Where the nodding head of a soft toy meets its trunk, loose filling could fall into the linkage. This piece closes that gap and hides it. Heights are from the top edge of the trunk's collar.

- Trunk collar: 44 mm outside diameter, upright. The piece is sewn to it.
- A stretch cover at the nape has a hole that is 46 mm wide, seen from above. It slopes up toward the back, and is sewn round the back of the piece, from the piece's lower edge to 6 mm up.
- The head's filling has a 47 mm hole round it, up to 24 mm high.
- Inside, hard parts of the neck reach out to a radius of 21.3 mm, 6 mm up.
- Over the front of the piece, the head's hard skull comes down to 15 mm up at rest, and to 13 mm up when the nose is down.
- The head nods 8 degrees each way, 111 times a minute, and may lean on the piece without being held back.
- 100,000 a year.

The piece has to stand up by itself, yet give when the head leans on it, and it must take a needle. A single layer of cloth 1 mm thick does all three.

A ring is a plain strip when laid flat, so it is cut on a steel-rule die, about 141 x 18 mm, and rolled up. The ends nearly meet: 2 degrees stay open, under 1 mm, for the joint.

Its inner diameter is 44 mm, so it slips over the trunk's collar, and its outside fills the 46 mm hole of the nape cover. It overlaps the collar by 2 mm for the seam and rises 16 mm above it, between the filling and the linkage. The hard parts 6 mm up stay 0.7 mm away from it. The skull doesn't: it presses the front of the top edge down by 1 mm at rest and by 3 mm in each nod, and the cloth has to fold there.

The part in build123d (millimetres):

```python
"""Neck liner. Stands round the trunk's collar and up into the head: it hides the nod, and keeps the filling from the linkage.

z is the height over the floor that the toy stands on; the top edge of the trunk's collar lies at z = 108."""

from build123d import *

PLUSH = 2
TRUNK_ROWS = [(42, -14, 3, 32, 19, 30, 84, 33, 21, 96, 100), (46, -20, 3, 31, 19, 33, 84, 32, 22, 99, 92), (54, -26, 0, 26, 23, 39, 83, 29, 23, 102, 76),
              (66, -28, 1, 21, 24, 42, 82, 24, 24, 105, 60), (80, -28, 3, 17, 25, 42, 81, 18, 25, 105, 48), (92, -25, 1, 13, 25, 37, 80, 13, 24, 104, 42),
              (100, -21, 1, 8, 22, 29, 79, 8, 22, 101, 40), (104, -10, 6, 4, 16, 20, 77, 4, 16, 93, 40), (106, 3, 12, 2, 8, 9, 73, 2, 8, 82, 40)]
NECK_HOLE_D = 40
LINER_TOP, LINER_THICK, LINER_SPAN = 124, 1, 358


def polygon(*corners):
    return Face(Wire.make_polygon([Vector(*c) for c in corners]))


def oblong(u0, u1, v0, v1, radius=0.0):
    face = polygon((u0, v0), (u1, v0), (u1, v1), (u0, v1))
    return face.fillet_2d(radius, face.vertices()) if radius else face


inner = NECK_HOLE_D / 2 + PLUSH
with BuildPart() as liner:
    with BuildSketch(Plane.XZ):
        add(oblong(inner, inner + LINER_THICK, TRUNK_ROWS[-1][0], LINER_TOP))
    revolve(axis=Axis.Z, revolution_arc=LINER_SPAN)

result = liner.part
```
